- First piece of a robot's tool head: it fixes the head to the last joint, and holds a round circuit board whose lights must show all round.
- Datum: the joint's turning face, 71 mm across, in a 79 mm housing whose rim lies 0.8 mm lower and bears a zero mark, at 90° with the joint at zero. Its pilot is 53.97 mm and 2 mm high, with a 12 mm rubber head 1 mm higher in the middle. Eight M3 screws on 64 mm, at 22.5° and every 45°, reach in 5.5 mm. A 3 mm dowel at 0° locates it.
- Light ring: 79 mm outside, 76.2 mm inside, between 9 and 13 mm up.
- Body: a tube of 64 mm bore seated 13 mm up; eight M2.5 screws on 71 mm, 18° to each side of 0°, 90°, 180° and 270°, reach in 7 mm. A 3 mm dowel on 68 mm, at 60°, sets its angle.
- Board: 56 mm, on 3 mm spacers, three M3 on 41 mm, at 60°, 180° and 300°.
- 30 N m peak.
- 2,000 a year.

The light has to cross the same wall that carries the tool's torque. So the wall stays thick, and eight slots 8 mm wide are cut through it from 9 mm up, level with the ring. The lands between them carry the M2.5 threads and the dowel. At 30 N m each of those eight screws sees only 30 / 0.0355 / 8 = 106 N.

The part is turned from 6061-T6, with the slots milled. A 58 mm well takes the board, and its floor, 8.5 mm above the joint, holds the three M3 threads. A 16 mm hole lets the wires through and clears the rubber head.

On the joint side a 54 mm recess, 2.3 mm deep, centres the part. The M3 holes are 7.5 mm deep and stop below the slots' level. On the tool side a 63.98 mm pilot, 3.5 mm high, centres the body. The ring's seat is 75.9 mm across, which leaves room for its sealant.

CAD program (CadQuery, mm):

```python
"""Tool head base."""

import math
import cadquery as cq

SNUG = 0.02
LEAD_IN, EDGE = 0.5, 0.3
DOWEL = 3
DOWEL_DEPTH = 5.5
PILOT_HEIGHT = 2
MARK_D, MARK_DEPTH, MARK_LENGTH = 2, 0.5, 3  # zero marks: with the arm straight up, a pair is in line at every seam
CAP_THREAD = 8
BOARD_ANGLES = (60, 180, 300)
WIRE_HOLE = 16


class Small:
    d = 79
    circle, count, screw, pilot = 64, 8, 3, 54  # coupling
    holes = [(k + 0.5) * 45 for k in range(count)]
    pillar_circle = 41


S = Small()
RING_START = 9
RING_END = 13
HEAD_CIRCLE = 71
HEAD_ANGLES = [a + b for a in (0, 90, 180, 270) for b in (-18, 18)]
RING_WALL = 1.4
LIGHT_SLOT = 8
HEAD_BORE = 64
HEAD_WELL = 58
HEAD_FLOOR = 8.5
HEAD_PILOT = 3.5
HEAD_THREAD = 7.5
HEAD_MARK = 90
KEY_ANGLE = 60
KEY_CIRCLE = 68


def on_circle(radius, angle):
    return (radius * math.cos(math.radians(angle)), radius * math.sin(math.radians(angle)))


def holes(z, d, depth, circle, angles=(0,)):
    """Holes from the level z, upward or, if the depth is negative, downward."""
    return (
        cq.Workplane("XY", origin=(0, 0, z))
        .pushPoints([on_circle(circle / 2, a) for a in angles])
        .circle(d / 2)
        .extrude(depth)
    )


seat, pilot, top = S.d - 2 * RING_WALL - 0.3, HEAD_BORE - SNUG, RING_END + HEAD_PILOT

body = (
    cq.Workplane("XZ")
    .polyline([
        (WIRE_HOLE / 2, 0),
        (S.d / 2 - EDGE, 0),
        (S.d / 2, EDGE),
        (S.d / 2, RING_START),
        (seat / 2, RING_START),
        (seat / 2, RING_END - EDGE),
        (seat / 2 - EDGE, RING_END),
        (pilot / 2, RING_END),
        (pilot / 2, top - EDGE),
        (pilot / 2 - EDGE, top),
        (HEAD_WELL / 2 + EDGE, top),
        (HEAD_WELL / 2, top - EDGE),
        (HEAD_WELL / 2, HEAD_FLOOR),
        (WIRE_HOLE / 2 + LEAD_IN, HEAD_FLOOR),
        (WIRE_HOLE / 2, HEAD_FLOOR - LEAD_IN),
    ])
    .close()
    .revolve(360, (0, 0, 0), (0, 1, 0))
)

# What takes a joint's output flange: pilot bore, ring of threads and dowel hole.
pilot_bore = (
    cq.Workplane("XZ")
    .polyline([
        (0, 0),
        (S.pilot / 2 + EDGE, 0),
        (S.pilot / 2, EDGE),
        (S.pilot / 2, PILOT_HEIGHT + 0.3),
        (0, PILOT_HEIGHT + 0.3),
    ])
    .close()
    .revolve(360, (0, 0, 0), (0, 1, 0))
)
body = (
    body.cut(pilot_bore)
    .cut(holes(0, S.screw, HEAD_THREAD, S.circle, S.holes))
    .cut(holes(0, DOWEL, DOWEL_DEPTH + 0.5, S.circle))
)

# light ways
light_ways = (
    cq.Workplane("XY", origin=(0, 0, RING_START))
    .polarArray(HEAD_WELL / 2 - 5 + 15, 0, 360, 8)
    .rect(30, LIGHT_SLOT)
    .extrude(top - RING_START)
)

result = (
    body.cut(light_ways)
    .cut(holes(RING_END, 2.5, -(CAP_THREAD + 1), HEAD_CIRCLE, HEAD_ANGLES))
    .cut(holes(HEAD_FLOOR, 3, -HEAD_FLOOR, S.pillar_circle, BOARD_ANGLES))
    .cut(holes(RING_END, DOWEL, -(DOWEL_DEPTH + 0.5), KEY_CIRCLE, [KEY_ANGLE]))
    .cut(holes(0, MARK_D, MARK_LENGTH, S.d + MARK_D - 2 * MARK_DEPTH, [HEAD_MARK]))
)
```
